A valve actuator's 1,400 rpm motor drives a worm through two equal gear stages, and one wheel design has to serve both. In each stage a 17-tooth pinion, module 0.5 with a 20° pressure angle, stands 19.25 mm from the wheel's axis.

The first wheel stays for good on a shaft end 6.03 mm across, with a flat 2.3 mm from its centre. The second is fitted by hand once its shaft is in the housing. That shaft is 5.97 mm across, with a flat 2.27 mm from its centre, and its shoulder and clip groove stand 4.5 mm apart. The end of this second shaft passes the first wheel's rim.

The motor gives 0.17 Nm, which becomes 2.1 Nm at the second wheel. Both run in grease inside a sealed housing, at -30 to 70 °C. We need 6,000 a year.

The spacing sets the teeth: 2 × 19.25/0.5 − 17 = 60. That makes the wheel 31 mm across its tips, which clears the second shaft's end by 19.25 − 15.5 − 2.99 = 0.76 mm.

One 6 mm bore suits both shafts: it presses onto the 6.03 mm end and slides over the 5.97 mm one. A broached flat 2.3 mm from the centre carries the torque. The thickness is 4.5 mm, to fill the space between shoulder and clip.

At 2.1 Nm the tooth force is 2.1/0.015 = 140 N. With a form factor of 0.42 the root sees 140/(4.5 × 0.5 × 0.42) = 148 MPa, which 42CrMo4 bears without hardening.

The wheel is turned, broached and hobbed. It is a plain disc without a hub, so the hob runs out freely at both faces. Each tooth is 0.04 mm thinner than half the pitch, for backlash.

The model, in FreeCAD:

```python
"""Spur wheel."""

import FreeCAD as App
import Part
from FreeCAD import Vector
from math import acos, cos, degrees, pi, radians, sin, tan

SPUR_M = 0.5
SPUR_N = 60
SPUR_W = 4.5
SPUR_BORE = 6
SPUR_FLAT = 2.3
BACKLASH = 0.08  # of the module


def polar(r, angle):
    return Vector(r * cos(radians(angle)), r * sin(radians(angle)), 0)


def teeth(module, count):
    """A 20 degree involute outline with a tooth on +x."""
    pitch, lash = module * count / 2, BACKLASH * module
    base = pitch * cos(radians(20))
    root, tip = pitch - 1.25 * module, pitch + module

    def roll(r):
        a = acos(base / r)
        return degrees(tan(a) - a)

    def half(r):
        return degrees((pi * module / 2 - lash) / 2 / pitch) + roll(pitch) - roll(r)

    step = 360 / count
    flank = [root, (2 * root + tip) / 3, tip]
    edges = []
    for at in (k * step for k in range(count)):
        rising = [polar(r, at - half(r)) for r in flank]
        top = [polar(tip, at + k * half(tip)) for k in (-1, 0, 1)]
        falling = [polar(r, at + half(r)) for r in reversed(flank)]
        gap = [polar(root, at + a) for a in (half(root), step / 2, step - half(root))]
        for points in (rising, top, falling, gap):
            edges.append(Part.Arc(*points).toShape())
    return Part.Face(Part.Wire(edges))


def drive_flat(start, end):
    """What is milled off a shaft for the flat that turns a spur wheel."""
    return Part.makeBox(2, SPUR_BORE, end - start, Vector(SPUR_FLAT, -SPUR_BORE / 2, start))


wheel = teeth(SPUR_M, SPUR_N).extrude(Vector(0, 0, SPUR_W))
bore = Part.makeCylinder(SPUR_BORE / 2, SPUR_W).cut(drive_flat(0, SPUR_W))

result = wheel.cut(bore)
Part.show(result)
```
